Designed here: the top horizontal member of the elbow frame in a sack manipulator, from the elbow's boss to the frame's post.

- Datum: the elbow's vertical axis at the member's centre height; x runs to the post.
- Boss: 46 mm round, vertical, at x = 0.
- Post: 40 mm square tube that leans 7° away from the elbow toward its top. Its near face crosses the centre height at x = 288.
- A diagonal of 40 mm wide, 30 mm deep tube stands on the member's top and rises at 30°. Its centre line meets the top at x = 56.
- The elbow's sleeve turns beneath, with its top 40 mm below the centre height.
- Loads at the rated 100 kg: 10 kN of pull along the member and 1.6 kN of vertical force between boss and post.
- All joints are permanent, and close the ends.
- 300 a year; dusty and damp.

Pull and bending act together here. I use square tube 40 × 40 × 4 mm in S355. The pull gives 10 kN over 550 mm², 18 MPa. If the diagonal took nothing, the vertical force would add 1.6 kN × 265 mm over 5.8 cm³, about 73 MPa. The sum is near 90 MPa.

The width matches the post and the diagonal, so their walls meet and the welds run along full edges. At 40 mm high the tube leaves 20 mm above the turning sleeve.

One end is coped at 46 mm to fit round the boss. The tube is 6 mm narrower than the boss, so the cope's horns reach well round it. The other end is sawn 7° off square, with its top edge longer, to lie flat against the leaning post.

A 4 mm hole in the floor at mid-length vents the tube during welding.

CAD program (CadQuery, mm):

```python
"""Upper member."""

from math import cos, radians, sin, sqrt, tan
import cadquery as cq

SQUARE_TUBE = (40, 40, 4, 6)
VENT_D = 4
UPPER_Z = 2380
LOWER_Z = 2143
BOSS_D = 46
POST_X = 279
POST_LEAN = 7

w, h, wall, r = SQUARE_TUBE


def post_x(z):
    """The post's centre line at a height."""
    return POST_X + (z - LOWER_Z) * tan(radians(POST_LEAN))


def post_back(z):
    return post_x(z) - h / 2 / cos(radians(POST_LEAN))


def rounded_bar(w, h, r, x, length):
    """A solid bar along X with rounded corners."""
    return cq.Workplane("YZ", origin=(x, 0, 0)).rect(w, h).extrude(length).edges("|X").fillet(r)


def saw_cut(x, bevel):
    """The plane of a slanted cut through the X axis; its top leans toward +X."""
    return cq.Plane(
        origin=(x, 0, 0),
        xDir=(0, 1, 0),
        normal=(cos(radians(bevel)), 0, -sin(radians(bevel))),
    )


def cope_start(tube_w, round_d):
    """Where a tube is sawn, measured from the axis of the round that it is coped to."""
    return int(sqrt(round_d**2 - tube_w**2) / 2)


z = UPPER_Z
start = cope_start(w, BOSS_D)
length = post_back(z)

bore = rounded_bar(w - 2 * wall, h - 2 * wall, r - wall, start, length)
offcut = cq.Workplane(saw_cut(post_back(z), POST_LEAN)).rect(2 * w, 2 * h).extrude(h)
boss = cq.Workplane("XY").circle(BOSS_D / 2).extrude(h, both=True)
vent = cq.Workplane("XY", origin=(post_back(z) / 2, 0, 0)).circle(VENT_D / 2).extrude(-h)

result = rounded_bar(w, h, r, start, length).cut(bore).cut(offcut).cut(boss).cut(vent)
```
